Design the rotor shaft of a 0.8 N m servo motor with a brake and an encoder. Distances run rearward from the motor's mounting face.

1. The shaft stands 20 mm ahead of the face. Its first 16.5 mm enter a clamping hub with a 9 mm bore.
2. A lip seal for 10 mm runs from 0 to 7 mm.
3. Front bearing: bore 10 mm, from 9.9 to 17.9 mm.
4. Magnet sleeve: bore 14 mm, from 28 to 92 mm, slid on from the rear and bonded.
5. Brake hub: bore 10 mm, with a 3 mm key from 118 to 128 mm. It slides on from the rear.
6. Rear bearing: bore 8 mm, from 130 to 137 mm.
7. Encoder magnet's holder: bore 7.96 mm, pressed on from 137 to 143 mm.
8. Torque 2.4 N m at peak; brake 1 N m.
9. The finished rotor passes through a 26.5 mm stator bore.

50 a year.

Strength hardly matters: 2.4 N m in the 9 mm end gives 17 MPa of shear. What counts is that every seat runs true to the others. So the shaft is one piece of 42CrMo4, 163 mm long, turned in three chuckings, then ground on all seats between centres.

The diameters fall away on both sides of a 17 mm collar, so each part slides on from its own end without crossing a tighter seat. The collar is the stop for the magnet sleeve, whose seat is 13.96 mm to leave a bond gap. A 13 mm neck ahead of the collar gives the front bearing its shoulder.

The bearing seats are 10.01 and 8.005 mm, for light press fits. The 8 mm seat runs on to carry the magnet's holder, which is about 0.045 mm tight there. The brake's length is 9.98 mm, for an easy slide, with a closed keyway 1.8 mm deep.

To be ground between centres, each end has a 60° centre hole, 2 mm with a 4.25 mm mouth.

The step from 8.98 to 10.01 mm has to pass through the seal's lip. With a common chamfer over half its height, it would keep a square face 0.26 mm high, which can cut the lip. So the whole step is a smooth cone at 20° to the axis, 1.4 mm long. It ends at the mounting face, where the seal begins, and starts 2.1 mm behind the clamping hub.

The rear bearing's shoulder has a chamfer of only 0.1 mm, and is flat up to 9.78 mm. The rounded corner of the bearing's ring may reach to 9.2 mm, and the 0.4 mm chamfer of the other steps would leave the shoulder flat only up to 9.18 mm.

The part in FreeCAD (millimetres):

```python
"""Motor shaft, with Z rearward from its front end, which lies 20 mm ahead of the motor's mounting face."""

import math
import FreeCAD as App
import Part
from FreeCAD import Vector

B608 = (8, 22, 7)
B6000 = (10, 26, 8)
KEY_3 = (3, 10, 1.8, 1.4)
SLIP = 0.02
SEAT = 0.01  # k6, on a shaft under a bearing
BOND = 0.04
PLATE_T = 10
OUTPUT_L, RING_L = 34, 26
ADAPTER_L = 24
MOTOR_SHAFT = 9
MOTOR_SHAFT_L = 20
MOTOR_FLANGE_T = 7
FRAME_L = 126
FRAME_SPIGOT_L = 3
WAVE_Z = 8
SHIM = (20, 25.9, 0.5)
WAVE = (21.4, 25.6, 0.3, 1.4)  # bore, outside, sheet, fitted height; it stands 3.2 high when free
STACK_Z = 23
STACK_L = 60
ROTOR_BORE, ROTOR_L, ROTOR_COLLAR, ROTOR_COLLAR_L, ROTOR_NECK = 14, 64, 17, 3, 13
BRAKE_FLANGE = 2
HOLDER_GRIP = 6
X_GEAR = PLATE_T
X_RING = X_GEAR + OUTPUT_L
X_ADAPTER = X_RING + RING_L
X_MOTOR = X_ADAPTER + ADAPTER_L
X_FRAME = X_MOTOR + MOTOR_FLANGE_T
X_HOUSING = X_FRAME + FRAME_L
X_BRAKE = X_HOUSING - FRAME_SPIGOT_L
X_ROTOR = X_FRAME + STACK_Z + (STACK_L - ROTOR_L) / 2
X_MOTOR_BEARING = X_MOTOR + WAVE_Z + SHIM[2] + WAVE[3]
X_HOLDER = X_BRAKE + B608[2]
REAR = Vector(0, 0, 1)
TOP = Vector(0, 1, 0)


def stepped(z, steps, edge):
    """The (radius, z) line of diameters (d, length) one after another, with its outer corners chamfered."""
    line = []
    for k, (d, length) in enumerate(steps):
        proud = [(d - steps[n][0]) / 2 if 0 <= n < len(steps) else math.inf for n in (k - 1, k + 1)]
        first, last = (min(edge, p / 2) if p > 0.1 else 0 for p in proud)
        line += [(d / 2 - first, z), (d / 2, z + first)] if first else [(d / 2, z)]
        z += length
        line += [(d / 2, z - last), (d / 2 - last, z)] if last else [(d / 2, z)]
    return line


def section(line):
    corners = [(0, line[0][1]), *line, (0, line[-1][1])]
    points = [Vector(r, 0, z) for r, z in corners]
    return Part.Face(Part.makePolygon(points + points[:1]))


def turn(outside, *insides):
    """Revolves an outer line, and takes the inner ones from it."""
    solid = section(outside).revolve(Vector(0, 0, 0), REAR, 360)
    for line in insides:
        solid = solid.cut(section(line).revolve(Vector(0, 0, 0), REAR, 360))
    return solid


def keyway(d, key, z):
    """A closed keyway on top of the diameter d, with its middle at z."""
    r, y = key[0] / 2, d / 2 - key[2]
    low, high = z - key[1] / 2 + r, z + key[1] / 2 - r
    a, b = Vector(-r, y, low), Vector(-r, y, high)
    c, e = Vector(r, y, high), Vector(r, y, low)
    seat = Part.Wire([
        Part.LineSegment(a, b).toShape(),
        Part.Arc(b, Vector(0, y, high + r), c).toShape(),
        Part.LineSegment(c, e).toShape(),
        Part.Arc(e, Vector(0, y, low - r), a).toShape(),
    ])
    return Part.Face(seat).extrude(TOP * key[0])


X_SHAFT = X_MOTOR - MOTOR_SHAFT_L
SHAFT_STATIONS = [(MOTOR_SHAFT - SLIP, X_MOTOR), (B6000[0] + SEAT, X_MOTOR_BEARING + B6000[2]), (ROTOR_NECK, X_ROTOR - ROTOR_COLLAR_L),
                  (ROTOR_COLLAR, X_ROTOR), (ROTOR_BORE - BOND, X_ROTOR + ROTOR_L), (B6000[0] - SLIP, X_BRAKE),
                  (B608[0] + SEAT / 2, X_HOLDER + HOLDER_GRIP)]  # each diameter, and where it ends
SHAFT_STEPS = [(d, end - start) for (d, end), start in zip(SHAFT_STATIONS, [X_SHAFT] + [end for _, end in SHAFT_STATIONS])]
BRAKE_KEY_Z = X_BRAKE - BRAKE_FLANGE - KEY_3[1] / 2 - X_SHAFT
SEAL_CONE_L, SHOULDER_EDGE = 1.4, 0.1
CENTRE = [(4.25 / 2, 0), (1, 1.95), (1, 3.8)]  # 60 degree centre hole, to grind between centres
SHAFT_LINE = stepped(0, SHAFT_STEPS, edge=0.4)
(brake_r, _), (_, shoulder) = SHAFT_LINE[-5:-3]
SHAFT_LINE[-5:-3] = [(brake_r, shoulder - SHOULDER_EDGE), (brake_r - SHOULDER_EDGE, shoulder)]  # keeps the rear bearing's shoulder flat
SHAFT_LINE[2:5] = [(SHAFT_STEPS[0][0] / 2, MOTOR_SHAFT_L - SEAL_CONE_L), (SHAFT_STEPS[1][0] / 2, MOTOR_SHAFT_L)]  # opens the seal's lip gently

shaft = turn(SHAFT_LINE, CENTRE, [(r, SHAFT_LINE[-1][1] - z) for r, z in CENTRE[::-1]])
shaft = shaft.cut(keyway(B6000[0], KEY_3, BRAKE_KEY_Z))

result = shaft
Part.show(result)
```
